Our clockwise propeller blades are solid mouldings in glass-filled nylon, too thick to cool in one shot without sinking. I need the core that goes into the mould first and lets the outer shot stay thin.

Distances run from the blade's pivot. The finished eye is 36 mm wide and 16 mm thick, with a 12.2 mm bore for the pivot sleeve.

| Distance, mm | Chord, mm | Thickness, mm | Pitch |
|---|---|---|---|
| 18 | 32 | 15 | 0° |
| 82 | 70 | 12.5 | 18° |
| 162 | 85 | 10.5 | 19° |
| 342 | 70 | 7.6 | 12° |
| 442 | 60 | 6 | 10° |
| 644 (tip) | 30 | 2.3 | 7° |

Sections are cambered by 4 %. They rise 3 mm between 18 and 82 mm out, and their leading edges, in the table's order, lie 16, 30, 34, 33, 31 and 12 mm ahead of the line through the pivot. At 2,500 rpm the blade pulls 6.5 kN on its pivot. The core must bond to the outer shot and share that pull. 1,200 a year.

The core splits one thick wall into three thinner ones. It is 5.4 mm thick from the eye to 117 mm out, then thins to 1.6 mm at 442 mm, where it ends; beyond that the blade is thin enough alone. The outer shot is then 5.3 mm a side at the eye and 2.2 mm at the core's end.

It follows the blade's twist and camber, so the skin is even above and below as long as the core stays in the middle of the outer mould. Toward its edges it thins, to between 1.2 and 2 mm over most of its length, as the aerofoil does.

The same PA6-GF30 as the outer shot bonds to it and shrinks alike. Round the pivot the core has a 16 mm radius, 2 mm inside the finished eye, and the full 12.2 mm bore. Beside that bore it has 19.8 × 5.4 = 107 mm² of the blade's 381 mm², so it takes over a quarter of the pull, at 17 MPa. A small flat behind the pivot is where the gate is cut off.

A plain core has nothing to keep it in the middle. In the outer mould only a pin through the bore holds it: it can slide 5.3 mm up or down that pin, and the melt can bend its free 442 mm against the wall. So this one has pips 3 mm wide, two on each face at 20, 115, 180, 260, 340 and 420 mm out, which leave no more than 95 mm of it free, and that where it is thickest. Each reaches the outer shot's surface and is cut to its slope, so they are 5.3 mm high at the first place and about 2 mm at the last. From 115 mm out the blade thins ahead of the front pips and behind the rear ones, so they also wedge against a swing round the pin.

Even if the outer shot didn't bond round the four pips at 20 mm, the blade would keep 576 − 64 = 512 mm² there, against 381 mm² beside the bore.

CAD program (CadQuery, mm):

```python
"""Spar CW."""

import math
import cadquery as cq

PIVOT_R = 48
ROOT_T = 16
SLEEVE_D = 12
BLADE_RISE = 3
BLADE_CAMBER = 0.04
BLADE_ROWS = [(66, 16, -16, 0, 15), (84, 21, -22, 5, 15), (104, 25, -29, 13, 14), (130, 30, -40, 18, 12.5), (165, 33, -51, 21, 11.5), (210, 34, -51, 19, 10.5),
              (290, 34, -45, 14.5, 9.2), (390, 33, -37, 12, 7.6), (490, 31, -29, 10, 6), (590, 28, -22, 8.5, 4.6), (650, 22, -20, 7.5, 3.5), (692, 12, -18, 7, 2.3)]
SPAR_ROWS = [(16, -16, 5.4, 5.4), (18, -15.5, 5.4, 3.2), (22, -21, 5.4, 2), (26, -27, 5.4, 1.6), (28, -32, 5.4, 1.6), (28, -30, 5.2, 1.4), (27, -22, 4.2, 1.2), (25, -11, 2.8, 1.2), (20, 2, 1.6, 1.2)]
SPAR_BEVEL, SPAR_GATE = 0.1, 0.5  # the draft of its edges; the flat behind the pivot where its gate is cut off
SPAR_PIPS = [(20, 12, -12), (115, 13, -16), (180, 13, -16), (260, 14, -10), (340, 15, -3), (420, 14, 4)]  # x, and the y of both pips on each face; they hold it in the middle of the outer mould
PIP_R = (1.55, 1.35)  # at the middle line and at the far end, for the draft
EYE_FLAT = 22  # the finished eye's faces are flat so far out
X = cq.Vector(1, 0, 0)
Z = cq.Vector(0, 0, 1)


def tan(degrees):
    return math.tan(math.radians(degrees))


def blade_middle(row, y):
    """The point of a section's middle line at that y."""
    radius, lead, trail, pitch, _ = row
    u, rise = (lead - y) / (lead - trail), BLADE_RISE * min((radius - BLADE_ROWS[0][0]) / (BLADE_ROWS[3][0] - BLADE_ROWS[0][0]), 1)
    return cq.Vector(radius - PIVOT_R, y, rise + y * tan(pitch) + (BLADE_CAMBER * (lead - trail) * (4 * u * (1 - u) - 0.6) if radius > 120 else 0))


def blade_row(x):
    """The blade's section so far from its pivot, between the two rows beside it."""
    radius = x + PIVOT_R
    near, far = next(pair for pair in zip(BLADE_ROWS, BLADE_ROWS[1:]) if radius < pair[1][0])
    part = (radius - near[0]) / (far[0] - near[0])
    return [a + part * (b - a) for a, b in zip(near, far)]


def blade_surface(x, y, side):
    """The point of the outer mould's wall over (side 1) or under (-1) the middle line."""
    if x < EYE_FLAT:
        return cq.Vector(x, y, side * ROOT_T / 2)
    row = blade_row(x)
    _, lead, trail, _, thickness = row
    u = (lead - y) / (lead - trail)
    return blade_middle(row, y) + Z * (side * ((thickness - 0.9) * 1.3 * math.sqrt(u) * (1 - u) + 0.45 * math.sqrt(u)))


def spar_curves(row, spar):
    lead, trail, thickness, edge = spar
    halves = [(lead, 0), (lead - SPAR_BEVEL, edge / 2), (0.8 * lead + 0.2 * trail, thickness / 2), (0.4 * lead + 0.6 * trail, thickness / 2), (trail + SPAR_BEVEL, edge / 2), (trail, 0)]
    return [[blade_middle(row, y) + Z * (side * half) for y, half in halves] for side in (1, -1)]


def root_bore():
    return cq.Workplane("XY").circle((SLEEVE_D + 0.2) / 2).extrude(ROOT_T / 2, both=True)


def spar_pip(x, y, side):
    """From the middle line to the outer mould's wall, its end cut to that wall's slope."""
    end, outward, ahead = blade_surface(x, y, side), blade_surface(x + 1, y, side), blade_surface(x, y + 1, side)
    pip = cq.Solid.makeCone(*PIP_R, ROOT_T / 2 + 1, blade_middle(blade_row(x), y), Z * side)
    wall = cq.Plane(end, outward - end, (outward - end).cross(ahead - end) * side)
    beyond = cq.Workplane(wall).rect(ROOT_T, ROOT_T).extrude(ROOT_T)
    return cq.Workplane(obj=pip).cut(beyond)


def make_spar_ccw():
    r, _, thickness, _ = SPAR_ROWS[0]
    sections = [cq.Wire.makePolygon(over + under[-2:0:-1], close=True) for over, under in map(spar_curves, BLADE_ROWS, SPAR_ROWS)]
    spar = (
        cq.Workplane("YZ")
        .polyline([(0, -thickness / 2), (r - SPAR_BEVEL, -thickness / 2), (r, 0), (r - SPAR_BEVEL, thickness / 2), (0, thickness / 2)])
        .close()
        .revolve(180, (0, 0), (0, 1))
        .union(cq.Workplane(obj=cq.Solid.extrudeLinear(sections[0], [], X * (PIVOT_R - BLADE_ROWS[0][0]))))
        .union(cq.Workplane(obj=cq.Solid.makeLoft(sections, True)))
        .cut(cq.Workplane("YZ", origin=(SPAR_GATE - r, 0, 0)).rect(2 * r, 2 * r).extrude(-r))
        .cut(root_bore())
    )
    for x, *ys in SPAR_PIPS:
        for y in ys:
            for side in (1, -1):
                spar = spar.union(spar_pip(x, y, side))
    return spar


result = make_spar_ccw().mirror("XZ")
```
